At the end of each suspension arm of a rover, a wheel drive has to be bolted in so that it can come out as a unit. This part joins the two. Take the wheel's axis and the arm's middle plane as datum. The arm is an aluminium tube, 100 mm high, 60 wide and 4 thick, which will be coped to suit and welded on. On a front arm, a lug 8 mm thick is also welded to each side of the tube, and ends 91 mm from the axis.

The drive's gear case seats 35 mm outboard, with a pilot of 131.94 mm that enters 6 mm. It has six M8 threads on a 151 mm circle, the first at 30 degrees from the arm's line, and the screws come from inboard. The motor, 130 mm across, passes right through. The wheel brings up to 450 N m of torque and 1.7 kN of load, 195 mm outboard. Eight a year, for snow and salt air.

Welding pulls a ring out of round, yet the gear case needs a true pilot. So the ring is rough-turned from thick-walled 6061 tube with stock left on, welded into the arm, and only then bored, faced and drilled.

The finished bore is 132 mm: it fits the pilot and leaves 1 mm round the motor. With 170 mm outside, the 9 mm screw holes have 5 mm of metal on either side. At 70 mm wide, the ring stands 5 mm proud of the tube on both faces, so a cutter can face it without touching the tube. The lugs of a front arm stand 3 mm higher than the ring's faces, only 6 mm from its rim: a 20 mm cutter led round the screw circle covers the face and reaches 85.5 mm from the axis, which clears them; a wide face mill would hit them.

The width also gives the screws a long grip, which keeps their tension under changing load. The torque asks for 450 / 0.0755 = 6 kN of friction at the screw circle, or 1 kN a screw.

The part in CadQuery (millimetres):

```python
"""Hub ring. stock: what stays on its bore and faces until it is welded in."""

import cadquery as cq

CLEAR = {3: 3.4, 4: 4.5, 5: 5.5, 6: 6.6, 8: 9, 10: 11, 12: 12.5}
RING_D, RING_BORE, RING_W = 170, 132, 70
DRIVE_CIRCLE = 151

stock = 0

bore, half = RING_BORE - 2 * stock, RING_W / 2 + stock
ring = (
    cq.Workplane("XY", origin=(0, 0, -half))
    .circle(RING_D / 2)
    .circle(bore / 2)
    .extrude(2 * half)
)
ring = ring.faces("|Z").edges(cq.selectors.RadiusNthSelector(0)).chamfer(1 + 2 * stock)
ring = ring.faces("|Z").edges(cq.selectors.RadiusNthSelector(-1)).chamfer(0.5 + stock)
ring = (
    ring.faces(">Z")
    .workplane(origin=(0, 0, 0))
    .polarArray(DRIVE_CIRCLE / 2, 30, 360, 6)
    .hole(CLEAR[8], 2 * half)
)

result = ring
```
